This part closes the back of an electric actuator's belt housing and passes the whole thrust from the pivot lug to two side cheeks. Datum: the thrust axis.

- Cheeks: 12 mm thick, centred 64 mm either side of the axis. Each rear edge has three M5 threads, at 0 and ±26 mm in height, and a 4.2 mm dowel hole 13 mm below the axis.
- Lug, on the rear face: base 75 × 70 mm, 10 mm thick, four 9 mm holes 56.5 mm apart across and 52 mm in height. Two 4.2 mm dowel holes lie 30 mm either side, level with the axis.
- Load: 8 kN along the axis, push and pull.
- A belt guard is drawn off backward just above; stay within 35.5 mm above the axis.
- Below, a sheet tray round the belt ends 0.5 mm in front of this part. Its floor is 1.5 mm thick, with its underside 44 mm below the axis. The belt runs down to 39.4 mm below the axis, 3.5 mm in front of this part; no finger may reach it.
- Indoors; the actuator must stay light.
- 300 a year.

The load comes in at the lug screws and leaves at the cheeks, so this is a short beam. In pull, each half carries 4 kN over 64 − 28.25 = 35.75 mm, or 143 N·m. Of the plate's 79 mm height I count only the 70 mm centred on the axis. That 70 × 12 mm section, less two M8 holes and a dowel hole, has a modulus of 1,200 mm³. That gives about 120 MPa, half of what 6061-T6 yields at, so I don't need steel.

I mill it from flat bar, 140 mm wide to match the cheeks' outer faces. It reaches 35 mm above the axis, 0.5 mm under the guard's path. Ending 35 mm below the axis as well would leave a slot 42.5 − 35 = 7.5 mm high above the tray's floor, where a fingertip can reach the running belt. So the lower edge goes 9 mm further down, to 44 mm below the axis, level with the tray's underside, which makes the plate 79 mm high. Only the 0.5 mm gap to the tray's end is left, and no finger enters that. The extra strip weighs 41 g. The lug's M8 threads are cut in the plate itself, through its full 12 mm; the cheek screws pass through plain 5.5 mm holes.

The 4 mm dowels are tight here and free in the neighbours. Their holes are blind, 6 mm deep, two from the front and two from the back, so no dowel can work through.

The part in CadQuery (millimetres):

```python
"""Rear plate."""

import cadquery as cq

SCREW_Z = 45
EDGE = 0.5
CLEAR = {3: 3.4, 4: 4.5, 5: 5.5, 6: 6.6, 8: 9}
DOWEL_HOLE = 6
DOWEL_TIGHT = 3.98
PLATE_W = 140
CHEEK_T = 12
CHEEK_R = 2
CHEEK_Y = (PLATE_W - CHEEK_T) / 2
REAR_SCREWS = tuple(SCREW_Z + k * 26 for k in (-1, 0, 1))
REAR_DOWEL = 32
REAR_H, REAR_T = 70, 12
REAR_SKIRT = 9  # the lower edge goes this much further down, to cover the slot above the tray's floor
LUG_SCREWS = (56.5, 52)
LUG_DOWELS = 30

REAR_PLATE_SCREWS = [(side * CHEEK_Y, z - SCREW_Z) for side in (-1, 1) for z in REAR_SCREWS]
REAR_PLATE_DOWELS = [(side * CHEEK_Y, REAR_DOWEL - SCREW_Z) for side in (-1, 1)]
LUG_PINS = [(side * LUG_DOWELS, 0) for side in (-1, 1)]

plate = (
    cq.Workplane("XY", origin=(0, -REAR_SKIRT / 2, 0))
    .rect(PLATE_W, REAR_H + REAR_SKIRT)
    .extrude(-REAR_T)
    .edges("|Z")
    .fillet(CHEEK_R)
    .faces("<Z or >Z")
    .edges()
    .chamfer(EDGE)
)
plate = (
    plate.faces(">Z")
    .workplane(origin=(0, 0, 0))
    .pushPoints(REAR_PLATE_SCREWS)
    .hole(CLEAR[5])
    .faces(">Z")
    .workplane(origin=(0, 0, 0))
    .rarray(*LUG_SCREWS, 2, 2)
    .hole(8)
    .faces(">Z")
    .workplane(origin=(0, 0, 0))
    .pushPoints(REAR_PLATE_DOWELS)
    .hole(DOWEL_TIGHT, DOWEL_HOLE)
    .faces("<Z")
    .workplane(origin=(0, 0, 0))
    .pushPoints(LUG_PINS)
    .hole(DOWEL_TIGHT, DOWEL_HOLE)
)

result = plate
```
